Returned table tennis balls roll into this part from two trays, and it must lead them to one outlet. Up to 100 balls of 40 mm lie in it and the trays.

Take the outlet's vertical axis and the underside of the steel deck as datums. The deck is 2 mm thick with a 49.8 mm hole, and the balls pass down through it. A front plate stands 59 mm ahead of the axis and a rear plate 148 mm behind; M4 screws hold the part at height 121, 63 mm either side in front and 42 mm behind. The trays end 100 mm to each side, their floors at height 128.8.

A stirring motor hangs shaft-up 44 mm left of the axis: 25 mm across, 57 mm long with its terminals, two M3 holes 17 mm apart, a 7 mm boss. Two frame bars, 18 mm thick, run from front to rear 50 mm either side of the axis, the left one below the motor, up to height 29. Torque is 0.6 N m at most. Indoor use, visible, 2,000 a year.

The motor sets the heights. Its 57 mm must hang clear of the bars at 29, so its face sits at height 94, in a round well moulded into the floor. A 3 mm top takes its screws.

The floor is a 7° cone round the outlet, whose mouth is at 92.5. At the farthest corner it has climbed 19 mm, which leaves a wall below the 128 mm rim to keep the balls in. A 15° cone would climb 40 mm there and rise above the trays' floors. The rim lies just under those floors, so balls roll in over it.

The outlet ends in a spout, 48.6 mm outside and 43.6 inside at its foot, which passes through the deck. It widens upward by 0.5° for the mould, and even its narrow foot clears the ball by 3.6 mm.

Funnel, spout and well make one ABS moulding with 2.5 mm walls. The floor comes to 2.8 mm, and the well's wall tapers from 3 mm at its top to 2 mm at its foot, as its core draws downward. Slides form the four screw holes, and paint finishes it.

The part in FreeCAD (millimetres):

```python
"""Trough. The stirrer's motor hangs in a well beside the spout.

The outlet's axis stands at x = 0, y = -190, and the deck's underside lies at z = 240; -y is the front."""

import math
import FreeCAD as App
import Part
from FreeCAD import Vector

WALL = 2.5
THICK_WALL = 3
RIB_DRAFT = 0.5
CLEAR = {2.9: 3.2, 3: 3.4, 3.5: 4, 4: 4.5, 5: 5.5, 6: 6.6}
BOX_H = 240
SPOUT_Y = -190
STIRRER = (-44, SPOUT_Y)
STIRRER_FACE = 334
STIRRER_MOTOR_D = 25
STIRRER_BOSS = (7, 2.5)
STIRRER_HOLES = [(0, s * 8.5) for s in (-1, 1)]
PLATE_Y = -249
REAR_Y = -42
TROUGH_HALF, TROUGH_RIM, TROUGH_MOUTH, TROUGH_SLOPE, SPOUT_D = 97, 368, 330, 7, 48.6
TROUGH_SCREW_Z, TROUGH_FRONT_X, TROUGH_REAR_X, WELL_END = 361, 63, 42, 274


def tan(angle):
    return math.tan(math.radians(angle))


def outline(corners):
    """A closed wire through corners (u, v), or (u, v, radius) where they are round."""
    points, turns = [Vector(c[0], c[1], 0) for c in corners], []
    for k, (corner, p) in enumerate(zip(corners, points)):
        r = corner[2] if len(corner) > 2 else 0
        if not r:
            turns.append((p, None, p))
            continue
        a = (points[k - 1] - p).normalize()
        b = (points[(k + 1) % len(points)] - p).normalize()
        half = a.getAngle(b) / 2
        reach = r / math.tan(half)
        middle = p + (a + b).normalize() * (r / math.sin(half) - r)
        turns.append((p + a * reach, middle, p + b * reach))
    edges = []
    for (start, middle, end), following in zip(turns, turns[1:] + turns[:1]):
        if middle is not None:
            edges.append(Part.Arc(start, middle, end).toShape())
        if (following[0] - end).Length > 1e-6:
            edges.append(Part.LineSegment(end, following[0]).toShape())
    return Part.Wire(edges)


def trough_section(inset, z):
    """The trough's rounded rectangle at height z, drawn in by the inset."""
    u, v0, v1, r = TROUGH_HALF - inset, PLATE_Y + inset, REAR_Y - inset, 8 - inset
    wire = outline([(-u, v0, r), (u, v0, r), (u, v1, r), (-u, v1, r)])
    wire.translate(Vector(0, 0, z))
    return wire


def lathed(corners, at=(0, 0)):
    """The half section (radius, z) turned about the upright axis at (x, y)."""
    face = Part.Face(outline(corners))
    face.rotate(Vector(0, 0, 0), Vector(1, 0, 0), 90)
    solid = face.revolve(Vector(0, 0, 0), Vector(0, 0, 1), 360)
    solid.translate(Vector(at[0], at[1], 0))
    return solid


def trough_skin(wall):
    """The outside of the trough with its funnel and spout, or with a wall the room in it."""
    r, z, far = SPOUT_D / 2 - wall, TROUGH_MOUTH + wall, 200
    mouth = r + (z - BOX_H) * tan(RIB_DRAFT)
    narrowing = (TROUGH_RIM - BOX_H) * tan(RIB_DRAFT)
    body = Part.makeLoft([trough_section(wall + narrowing, BOX_H), trough_section(wall, TROUGH_RIM)], True, True)
    funnel = lathed([(0, BOX_H), (r, BOX_H), (mouth, z, 4 + wall), (far, z + (far - mouth) * tan(TROUGH_SLOPE)), (far, TROUGH_RIM), (0, TROUGH_RIM)], (0, SPOUT_Y))
    return body.common(funnel)


STIRRER_SCREWS = [(STIRRER[0] + u, STIRRER[1] + v) for u, v in STIRRER_HOLES]

r, top = STIRRER_MOTOR_D / 2 + 0.3, STIRRER_FACE + THICK_WALL
splay = (STIRRER_FACE - WELL_END) * tan(RIB_DRAFT)

trough = trough_skin(0).cut(trough_skin(WALL))
well = lathed([(0, top), (r + WALL + splay, top, 1.5), (r + WALL + splay, STIRRER_FACE), (r + WALL, WELL_END, 1.5), (0, WELL_END)], STIRRER)
trough = trough.fuse(well).removeSplitter()

trough = trough.cut(Part.makeCone(r + splay, r, STIRRER_FACE - WELL_END, Vector(*STIRRER, WELL_END)))
trough = trough.cut(Part.makeCylinder((STIRRER_BOSS[0] + 0.2) / 2, THICK_WALL, Vector(*STIRRER, STIRRER_FACE)))
for x, y in STIRRER_SCREWS:
    trough = trough.cut(Part.makeCylinder(CLEAR[3] / 2, THICK_WALL, Vector(x, y, STIRRER_FACE)))
for x, y in ((TROUGH_FRONT_X, PLATE_Y), (TROUGH_REAR_X, REAR_Y)):
    for side in (-x, x):
        trough = trough.cut(Part.makeCylinder(CLEAR[4] / 2, 8, Vector(side, y - 4, TROUGH_SCREW_Z), Vector(0, 1, 0)))

result = trough
Part.show(result)
```
